- Holds the servo that rolls the ankle of a small walking robot, and fixes it to the sole.
- Datum: the servo's axis at mid-case. x points outward along the case, y along the axis, z up.
- Servo: faces at y = ±20, underside at z = -10, from x = -9.5 to 30.5. The edges round both faces are chamfered 0.8 mm. M2 threads in both faces at x = 13.5, 20.5 and 27.5, z = -7.5, and at x = 27.5, z = 0.
- A 20 mm disc turns about the axis directly outside one face: at y = 20 on a left foot, at y = -20 on a right one. The same mount serves both. Moving arms of 12 mm radius pass beyond y = 24 on that side and 26.5 on the other.
- Sole: upper face at z = -13. M2 screws come up through it at x = -9 and 22, y = ±13, and reach z = -11.
- Loads: 20 N of weight on one foot; 1.67 N m about the axis if blocked.
- 4,000 a year, for indoor use with frequent falls.

The servo lies 3 mm above the sole, so the mount has to be thin underneath and grip at the ends: a shallow U. It is laser cut and bent from 2 mm 5052 aluminium, then powder coated. The floor fills z = -13 to -11 and leaves 1 mm under the case. Its four M2 threads have 2 / 0.4 = 5 turns, and the screws end flush.

The walls stand 40.2 mm apart inside, which leaves room for the coat. Each takes four screws: three low in a row, and one at axis height on a lug at the outer end. Elsewhere the walls stop at z = -3.

Between x = -11 and 11 the walls are cut away to the floor, which clears the 20 mm disc by 1 mm. The floor runs on to x = -16.5. The sole screws stand 31 mm apart across the foot and resist its rolling.

The low holes come within 0.3 mm of the bend and would distort in bending, so they are drilled afterwards.

The model, in build123d:

```python
"""Foot mount. Cradle of the ankle's roll servo: the origin on its axis, x outward, z up."""

import math
from build123d import *

WHITE_T = 2  # thickness of the sheet
M2_HOLE = 2.4
COAT_ROOM = 0.2  # between the walls, for a coat of powder on each
SERVO_H = 40
ROW_NEAR = 13.5
ROW_MID = 20.5
ROW_FAR = 27.5
ROW_SIDE = 7.5
ANKLE_Z = 15
GRIP = SERVO_H + COAT_ROOM
MOUNT_FROM, MOUNT_HORN_GAP, MOUNT_TO, MOUNT_TOP, MOUNT_LUG_R = -16.5, 11, 31.5, -3, 4
MOUNT_FEET = [(x, y) for x in (-9, 22) for y in (-13, 13)]
MOUNT_SCREWS = [(ROW_FAR, 0), *((row, -ROW_SIDE) for row in (ROW_NEAR, ROW_MID, ROW_FAR))]


def channel(width, depth, t):
    """Section of a bent channel by its outside sizes: the web lies on y = 0, the legs run up +y."""
    with BuildSketch() as section:
        with Locations((0, depth)):
            RectangleRounded(width, 2 * depth, 2 * t)
            RectangleRounded(width - 2 * t, 2 * depth - 2 * t, t, mode=Mode.SUBTRACT)
        Rectangle(2 * width, 2 * depth, mode=Mode.INTERSECT)
    return section.sketch


def corners_at(sketch, points):
    return [v for v in sketch.vertices() if any(math.dist((v.X, v.Y), p) < 0.01 for p in points)]


floor = WHITE_T - ANKLE_Z
with BuildPart() as mount:
    section = channel(GRIP + 2 * WHITE_T, ANKLE_Z + MOUNT_LUG_R, WHITE_T)
    extrude(Plane.YZ.shift_origin((0, 0, floor)).offset(MOUNT_FROM) * section, amount=MOUNT_TO - MOUNT_FROM, dir=(1, 0, 0))
    with BuildSketch(Plane.XZ) as wall:
        for start, end in (MOUNT_FROM, -MOUNT_HORN_GAP), (MOUNT_HORN_GAP, MOUNT_TO):
            with Locations((start, floor)):
                Rectangle(end - start, MOUNT_TOP - floor, align=Align.MIN)
        with Locations((ROW_FAR, -MOUNT_LUG_R)):
            SlotCenterToCenter(2 * MOUNT_LUG_R, 2 * MOUNT_LUG_R, rotation=90)
        fillet(corners_at(wall, [(MOUNT_HORN_GAP, MOUNT_TOP), (ROW_FAR - MOUNT_LUG_R, MOUNT_TOP)]), 1.5)
        fillet(corners_at(wall, [(MOUNT_FROM, MOUNT_TOP), (-MOUNT_HORN_GAP, MOUNT_TOP)]), 2.5)
        with Locations(*MOUNT_SCREWS):
            Circle(M2_HOLE / 2, mode=Mode.SUBTRACT)
    extrude(amount=SERVO_H, both=True, mode=Mode.INTERSECT)
    with BuildSketch(Plane.XY.offset(floor)):
        Rectangle(2 * MOUNT_HORN_GAP, GRIP - 2 * WHITE_T)
    extrude(amount=WHITE_T)
    with Locations(Plane.XY.offset(floor + WHITE_T)), Locations(*MOUNT_FEET):
        Hole(1, WHITE_T)  # tapped M2

result = mount.part
```
